We need 3,200 pistons a year, four to a pump. Each lifts the diaphragm of a resist valve by 0.3 mm when air arrives, and a spring returns it.

Heights are from the diaphragm's shoulder. Its M3 stud is threaded from 2.6 to 5 mm. The housing has a 6 mm guide bore, straight from 2.9 to 10.1 mm, and an 18 mm cylinder from 10.8 mm up. Air at 0.4 to 0.5 MPa enters by a 1 mm hole centred at 11.5 mm. The cap begins at 16.3 mm. An M3 set screw on the axis stops the stroke.

The spring, 12 mm outside and 9 inside, hangs from 22.9 mm and is 10.4 mm long when shut. It gives 55 N shut and 59 N open; the diaphragm adds about 5 N. Use O-rings of 1.5 mm cord, 3.5 and 15.5 mm bore. Resist may reach the stem if a diaphragm tears. Life is a million strokes.

At the lowest air pressure the lift is π/4 x (18² - 6²) x 0.4 = 90 N. Spring and diaphragm take 64 N, so the seals may drag with less than 26. Both grooves leave 1.35 mm for the 1.5 mm cord: a 10% squeeze, with a drag estimated at 8 N.

The piston is turned from PPS-GF40, which is stiff and withstands the solvent. Stem, head and grooves come from one chucking, so they share an axis; a mould's parting line would cross the sealing grooves.

The stem has 0.05 mm of play a side and the head 0.2, so that the stem guides alone. It can tilt by 0.1 mm in its 7.2 mm of straight bore, which takes the head's top edge 0.13 mm off the axis at full lift: with only 0.1 mm of play, the head could rub on the cylinder first. At 17.6 mm across, it stays 0.07 mm clear. The stem's groove stays in the straight bore at full lift, and the head's groove lies above the air hole.

The spring sits 2.8 mm deep, over a 1.2 mm floor, round an 8 mm hub, which meets the stop screw. The stem's end face pushes the diaphragm shut, and its M3 thread only pulls.

The part in build123d (millimetres):

```python
"""Valve piston. Pilot air under its head lifts the diaphragm's tip: 90 N at 0.4 MPa,
against 59 N of spring, 8 of the greased seals and 5 of the web, until its hub meets the lift screw.
z = 0 lies 0.3 mm above the diaphragm's shoulder, so the brief's heights are z + 0.3"""

import math
from build123d import *

PITCH = {1.6: 0.35, 2: 0.4, 3: 0.5, 4: 0.7, 5: 0.8, 8: 1}
DRILL_POINT = 140
PLAY = 0.05  # a side, of a turned plastic piece in its bore
STEM_D = 6
SLIDING_GLAND = 1.35  # a squeeze of 10%; the pistons' seals and bores are coated with PFPE grease, and drag 8 N
WEB_ROOT = 1
SHOULDER_R = 2.45
SHOULDER_Z = -0.3
STUD_Z = 2.3
STUD_CLEAR = 3.2
CYLINDER_D = 18
CYLINDER_PLAY = 0.2  # a side: the stem alone guides the piston, and its tilt takes the head 0.13 off the axis
PISTON_Z, PISTON_T, STEM_SEAL_Z, GLAND_W = 11, 4, 8.3, 2
PISTON_GLANDS = [(STEM_D, STEM_SEAL_Z), (CYLINDER_D, PISTON_Z + PISTON_T / 2)]
PISTON_HUB_D = 8
SPRING_SEAT = 12.5
SPRING_Z = 12.2
UP = (0, 0, 1)
REAR = (1, 0, 0)
ON_BASE = (Align.CENTER, Align.CENTER, Align.MIN)


def place(at, way, across=None):
    """The place of a piece whose z points along way, and its x along across."""
    return Location(Plane(origin=at, x_dir=across or (UP if abs(way[0]) > 0.5 else REAR), z_dir=way))


def half_section(*corners):
    """The sketch of a turned shape, as (radius, z) corners."""
    with BuildSketch(Plane.XZ) as sketch:
        Polygon(*corners, align=None)
    return sketch.sketch


def drill(points, way, d, depth):
    with Locations(*(place(at, way) for at in points)):
        Cylinder(d / 2, depth, align=ON_BASE, mode=Mode.SUBTRACT)


class Drilling:
    """A row of a hole table: drilled d to depth, then tapped, reamed or counterbored to size over length, and countersunk to mouth."""
    def __init__(self, name, points, way, d, depth, through=False, then="", size=0, length=0, mouth=0, point=DRILL_POINT):
        self.name, self.points, self.way, self.d, self.depth = name, points, way, d, depth
        self.through, self.then, self.size, self.length, self.mouth, self.point = through, then, size, length, mouth, point


def tapped(name, points, way, size, length, depth=0, through=False, **more):
    """A blind thread's core runs three pitches further, if no depth is given."""
    return Drilling(name, points, way, size - PITCH[size], depth or length + (0 if through else 3 * PITCH[size]),
                    through, "tap", size, length, **more)


def cut_holes(table):
    for row in table:
        r, wide = row.d / 2, (row.size or row.d) / 2
        tip = 0 if row.through else r / math.tan(math.radians(row.point / 2))
        mouth = [(row.mouth / 2, 0), (wide, row.mouth / 2 - wide)] if row.mouth else [(wide, 0)]
        wall = [(wide, row.length), (r, row.length), (r, row.depth)] if 0 < row.length < row.depth else [(wide, row.depth)]
        with BuildPart(mode=Mode.PRIVATE) as hole:
            revolve(half_section((0, 0), *mouth, *wall, (0, row.depth + tip)), Axis.Z)
        with Locations(*(place(at, row.way) for at in row.points)):
            add(hole.part, mode=Mode.SUBTRACT)


def ring_cut(inner, outer, z0, z1):
    revolve(half_section((inner, z0), (outer, z0), (outer, z1), (inner, z1)), Axis.Z, mode=Mode.SUBTRACT)


PISTON_THREAD = tapped("diaphragm's stud", [(0, 0, SHOULDER_Z)], UP, 3, 5.8, 6.6)

stem, head, top = STEM_D / 2 - PLAY, CYLINDER_D / 2 - CYLINDER_PLAY, PISTON_Z + PISTON_T
with BuildPart() as part:
    revolve(half_section((0, SHOULDER_Z), (SHOULDER_R, SHOULDER_Z), (stem, SHOULDER_Z + WEB_ROOT), (stem, PISTON_Z),
                         (head, PISTON_Z), (head, top), (0, top)), Axis.Z)
    for bore, z in PISTON_GLANDS:
        ring_cut(bore / 2 - SLIDING_GLAND, bore, z - GLAND_W / 2, z + GLAND_W / 2)
    ring_cut(PISTON_HUB_D / 2, SPRING_SEAT / 2, SPRING_Z, top)
    cut_holes([PISTON_THREAD])
    drill([(0, 0, SHOULDER_Z)], UP, STUD_CLEAR, STUD_Z - SHOULDER_Z)

result = part.part
```
